The top tie joins the two rails of a stacker's moving mast and takes the push of its lift cylinders. Zero is the truck's middle and the middle of the mast's depth.

- Rails: C-shaped, 120 deep and 55 wide, backs at ±275, open towards the middle. They pass up through the tie.
- Cylinder rods: at ±368, depth 0, each held by an M12 screw from above. Each pushes up to 20.7 kN.
- Chain sheaves: hung below on plates at ±235 to ±255, from 60 to 168 behind zero. Their rims reach 187 behind.
- Carriage: its rollers rise inside the rails and its side plates, at ±195 to ±215, rise ahead of 33 behind zero. Both must pass. A shoulder on each plate, from 53 to 33 behind zero, stops against the tie's underside.

Stay within 400 of the middle. One per truck, 100 a year.

The main loads are vertical and the outline is intricate, so I flame-cut the tie from 30 mm S355 plate and drill it.

Each end wraps its rail behind, outside and in front, 1 clear of its back, its flanges and their tips, and reaches out to 387 over the cylinder. A torch can stray by about 1 in plate this thick: with 0.3 at each flange a slot would have only 0.6 of play, and the tie might not go over its rails. So the slots are 122 wide and their floors lie at 276; the welds bridge the gap. The rod pushes 93 outboard of the rail's back. Even if only 140 mm of the plate's depth resists, that is 20,700 × 93 / 21,000 = 92 MPa.

Inside the rails the plate is left open for the carriage's rollers. Between them its front edge lies 37 behind zero: 4 clear of the rising side plates, yet 16 over their shoulders, which stop there.

The rear edge, at 213, covers the sheaves. The rods' holes are 13.5, so the M12 screws find their threads.

CAD program (FreeCAD, mm):

```python
"""Top tie. y = 0 lies 78 behind the middle of the mast's depth, and z = 0 is the underside."""

import FreeCAD as App
import Part
from FreeCAD import Vector

SIDES = (-1, 1)
CLEAR = {3: 3.4, 4: 4.5, 5: 5.5, 6: 6.6, 8: 9, 10: 11, 12: 13.5, 16: 17.5}
EDGE_BREAK = 0.5  # ground off the cut edges that a hand meets, before welding and coating
MAST_Y = 78
CHANNEL_D = 120
CHANNEL_W = 55
MAST_BACK, MAST_FRONT = MAST_Y - CHANNEL_D / 2, MAST_Y + CHANNEL_D / 2
INNER_X = 275
TIE_T, TIE_X, TIE_BACK, TIE_WRAP = 30, 387, -135, 14
RAM_X = 368
RAM_Y = MAST_Y


def cut_edges(plate):
    """The cut edges of both faces of a flat plate, or of both ends of a sawn bar: outline and openings, but not round holes."""
    faces = sorted(plate.Faces, key=lambda f: f.CenterOfMass.z)
    return [edge for face in (faces[0], faces[-1]) for wire in face.Wires if len(wire.Edges) > 1 for edge in wire.Edges]


TIE_FRONT = MAST_BACK + 23
RAIL_GAP = 1  # round each rail, as a torch can stray by about 1 in plate this thick


def top_tie_blank():
    """Each end wraps a rail, backs its flanges and reaches out over a cylinder; the carriage's upper rollers rise between them."""
    tip, front, end = INNER_X - CHANNEL_W - RAIL_GAP, MAST_FRONT + TIE_WRAP, TIE_X
    floor = INNER_X + RAIL_GAP
    right = [
        (end, TIE_BACK),
        (end, front),
        (tip, front),
        (tip, MAST_FRONT + RAIL_GAP),
        (floor, MAST_FRONT + RAIL_GAP),
        (floor, MAST_BACK - RAIL_GAP),
        (tip, MAST_BACK - RAIL_GAP),
        (tip, TIE_FRONT),
    ]
    corners = right + [(-x, y) for x, y in reversed(right)]
    outline = Part.makePolygon([Vector(x, y, 0) for x, y in corners + corners[:1]])
    plate = Part.Face(outline).extrude(Vector(0, 0, TIE_T))

    # rounded corners, the same on both sides
    for x, y, radius in ((end, TIE_BACK, 15), (end, front, 8), (tip, front, 3)):
        places = [Vector(s * x, y, TIE_T / 2) for s in SIDES]
        plate = plate.makeFillet(radius, [e for e in plate.Edges if any(e.CenterOfMass.distanceToPoint(p) < 0.01 for p in places)])

    for s in SIDES:
        plate = plate.cut(Part.makeCylinder(CLEAR[12] / 2, TIE_T, Vector(s * RAM_X, RAM_Y, 0)))
    return plate


blank = top_tie_blank()

result = blank.makeChamfer(EDGE_BREAK, cut_edges(blank))
Part.show(result)
```
